Design the base cloth of an air-driven left-hand glove. Datum: x toward the thumb, y toward the fingertips, z out of the back of the hand, from the panel's outer face.
- Finger strips, 3 mm thick and 21 to 23.5 mm wide, join at (6.4, 209), (-15.7, 209), (-37.7, 203) and (-59.4, 193).
- The thumb side turns down 60° about a line through (19, 180) that leans 12° toward the thumb. From the bend's end, and along that line from the same point, the 25 mm thumb strip joins at (20.4, 13.6), fanned out 28°.
- Behind each joint, by 4 mm, two 5 mm posts come through, 10 mm apart.
- A cover's 3 mm posts come through at (-56, 143.5), (-62, 168), (6, 148.5), (22, 205), and (19, -8) on the thumb side.
- The wrist strap covers y = 71 to 136 on the thumb side, 26 mm inside radius. It passes over an 11 mm hose: its bend starts at x = 9, with the inner face at z = 11.2. Round the side, its lower edge climbs to y = 80.

Each digit's root pushes toward the wrist with up to 17 N. Worn on skin; 3,000 a year.

The panel must lie softly on a hand, yet keep five actuator roots in place. I use neoprene on a woven polyester core: 17 N over a 21 mm strip is only 0.8 N/mm, and the core doesn't stretch. It is 3 mm thick, so that it runs flush into the strips.

The outline is one flat blank, cut on a steel-rule die with the cover's five holes of 3 mm. The ten of 5 mm for the root posts leave only 4 - 2.5 = 1.5 mm of cloth to the edge that joins the strips, too little to sew. They are punched after the strips are glued and sewn on, so that the glue holds the cut stitches. The top edge steps from root to root. A curve joins the index finger to the thumb side, which folds round at 14 mm outside radius.

Toward the wrist the little-finger edge tapers in. On the thumb side a flap 45 mm wide, from y = 82 to 127, turns down and follows the inside of the wrist strap through 40° of its bend. That gives an area to stitch through, within the strap's edges.

The thumb side's lower edge slopes up to its outer corner, at (27, -38) from the bend's end, and clears the strap by 1 mm. With a square corner, at (27, -43), it would come down to y = 132.6 and run 3.4 mm into the strap's upper edge. The elastic cord that is bound into the thumb side's outer edge starts at this corner, so I ask its designer to start it 5 mm higher as well.

The part in build123d (millimetres):

```python
"""Back panel. It ends under the actuators' roots. Its flap lies inside the wrist strap, and the two are box-stitched through."""

import math
from collections import namedtuple
from build123d import *

LOW = (Align.CENTER, Align.CENTER, Align.MIN)
HIGH = (Align.CENTER, Align.CENTER, Align.MAX)
CLOTH = 3  # neoprene; panel and strips are laminated on a core of woven polyester, which doesn't stretch
FOLD_AT, FOLD_LEAN = (19, 180), 12  # the line where the panel turns round to the thumb
FOLD_ANGLE, FOLD_R = 60, 14
FOLD_SPAN = (-43, 40)
FOLD = Pos(*FOLD_AT) * Rot(0, 0, -FOLD_LEAN)
WING = FOLD * Pos(0, 0, -FOLD_R) * Rot(0, FOLD_ANGLE, 0) * Pos(0, 0, FOLD_R)
PANEL_LEFT = [(-59, 135), (-40, 121), (-25, 78)]  # down the little finger's edge into the cuff
FLAP_SPAN, FLAP_TURN, FLAP_LAP = (82, 127), 80, 40  # the panel's flap turns down, and lies so many degrees in the wrist strap
WING_HEEL, WING_EDGE = (27, -38), (38, -12)  # the heel, the thumb side's lower outer corner, stays clear of the wrist strap
POST_D = 5
POST_AT = (4, 5)
HOSE_D = 11
Digit = namedtuple("Digit", "base root links clips travel bends left right")
FINGER_TRAVEL, STRAIGHT = (80, 90, 50), (0, 0, 0)
DIGITS = {
    "Thumb": Digit(WING * Pos(27, 26) * Rot(0, 0, 90 - 28), 14, (32, 29), (16,), (50, 60), STRAIGHT, (12, 30, 16, 15), (13,) * 4),
    "Index": Digit(Pos(7.5, 225) * Rot(0, 0, 90 - 4), 16, (43, 25, 22), (23, 13), FINGER_TRAVEL, STRAIGHT, (10.5, 11.5, 13, 14, 14), (13, 14, 11, 11, 11)),
    "Middle": Digit(Pos(-16.5, 225) * Rot(0, 0, 90 + 3), 16, (47, 29, 22), (25, 16), FINGER_TRAVEL, STRAIGHT, (11, 11, 11, 12, 13), (10.5, 11.5, 12.5, 12.5, 12.5)),
    "Ring": Digit(Pos(-38.5, 218) * Rot(0, 0, 90 + 3), 15, (44, 27, 23), (24, 14), FINGER_TRAVEL, (76, 84, 46), (10.5,) * 5, (10.5,) * 5),
    "Little": Digit(Pos(-60, 211) * Rot(0, 0, 90 + 2), 18, (35, 20, 20), (16, 10), FINGER_TRAVEL, (76, 74, 46), (12,) * 5, (10.5,) * 5),
}
COVER_STUDS = [Pos(-56, 143.5), Pos(-62, 168), Pos(6, 148.5), Pos(22, 205), WING * Pos(19, -8)]  # they button through the panel
COVER_HOLE = 3
CUFF_R, CUFF_FRONT = 26, HOSE_D + 0.2  # inside; the wrist strap passes over the hose
CUFF_RIGHT = (9, 71)


def sin(degrees):
    return math.sin(math.radians(degrees))


def cos(degrees):
    return math.cos(math.radians(degrees))


def point(frame, x=0, y=0, z=0):
    return (frame * Pos(x, y, z)).position


def way(frame, x=0, y=0, z=0):
    return point(frame, x, y, z) - frame.position


def flat(frame, x=0, y=0):
    return tuple(point(frame, x, y))[:2]


def pivot(x, z, angle):
    """A turn about the line along y through x, z; a positive angle takes +x down."""
    return Pos(x, 0, z) * Rot(0, angle, 0) * Pos(-x, 0, -z)


def post_places(side):
    """The two posts at an actuator's root, seen from the joint of strip and panel; side = -1 puts them behind it."""
    return [(side * POST_AT[0], y) for y in (-POST_AT[1], POST_AT[1])]


def rolled(frame, span, radius, thick, angle):
    """A band over span in y that starts at the frame's x = 0 with its inner face on z = 0, and curls down."""
    with BuildPart(mode=Mode.PRIVATE) as band:
        with BuildSketch(Plane.YZ):
            with Locations((sum(span) / 2, thick / 2)):
                Rectangle(span[1] - span[0], thick)
        revolve(axis=Axis((0, 0, -radius), (0, 1, 0)), revolution_arc=angle)
    return frame * band.part


def strap_run(frame, span, *steps, thick=CLOTH):
    """Cloth along the frame's x; each step is a straight length, then a bend's radius and angle."""
    with BuildPart(mode=Mode.PRIVATE) as run:
        for straight, radius, angle in steps:
            with Locations(frame * Pos(straight / 2, sum(span) / 2, 0)):
                Box(straight, span[1] - span[0], thick, align=LOW)
            frame = frame * Pos(straight, 0, 0)
            if angle:
                add(rolled(frame, span, radius, thick, angle))
                frame = frame * pivot(0, -radius, angle)
    return run.part


fingers, thumb = [DIGITS[n] for n in ("Index", "Middle", "Ring", "Little")], DIGITS["Thumb"]
roots = [flat(d.base, -d.root, y) for d in fingers for y in (-d.right[0], d.left[0])]
web, on_wing = flat(fingers[0].base, 0, -fingers[0].right[1]), WING.inverse() * thumb.base
lap = Pos(CUFF_RIGHT[0], 0, CUFF_FRONT) * pivot(0, -CUFF_R, FLAP_TURN)
lead = lap * Pos(-CLOTH, 0, 0)
flap_r = -point(lead).Z / (1 - cos(FLAP_TURN))
flap_x = point(lead).X - flap_r * sin(FLAP_TURN)
with BuildPart() as panel:
    with BuildSketch():
        with BuildLine():
            Polyline(web, *roots, *PANEL_LEFT, *[(flap_x, y) for y in FLAP_SPAN], flat(FOLD, 0, FOLD_SPAN[0]), flat(FOLD, 0, FOLD_SPAN[1]))
            TangentArc(flat(FOLD, 0, FOLD_SPAN[1]), web, tangent=way(FOLD, -1))
        make_face()
    extrude(amount=CLOTH, dir=(0, 0, -1))
    add(rolled(FOLD * Pos(0, 0, -CLOTH), FOLD_SPAN, FOLD_R - CLOTH, CLOTH, FOLD_ANGLE))
    with BuildSketch(Plane(WING)):
        Polygon((0, FOLD_SPAN[0]), WING_HEEL, WING_EDGE, flat(on_wing, -thumb.root, -thumb.right[0] - 2), flat(on_wing, -thumb.root, thumb.left[0]),
                flat(on_wing, 0, thumb.left[1]), (0, FOLD_SPAN[1]), align=None)
    extrude(amount=-CLOTH)
    add(rolled(Pos(flap_x, 0, -CLOTH), FLAP_SPAN, flap_r - CLOTH, CLOTH, FLAP_TURN))
    add(strap_run(lead * Pos(0, 0, -CLOTH), FLAP_SPAN, (CLOTH, CUFF_R - CLOTH, FLAP_LAP)))
    with Locations(*[d.base * Pos(x - d.root, y) for d in DIGITS.values() for x, y in post_places(-1)]):
        Cylinder(POST_D / 2, CLOTH, align=HIGH, mode=Mode.SUBTRACT)
    with Locations(*COVER_STUDS):
        Cylinder(COVER_HOLE / 2, CLOTH, align=HIGH, mode=Mode.SUBTRACT)

result = panel.part
```
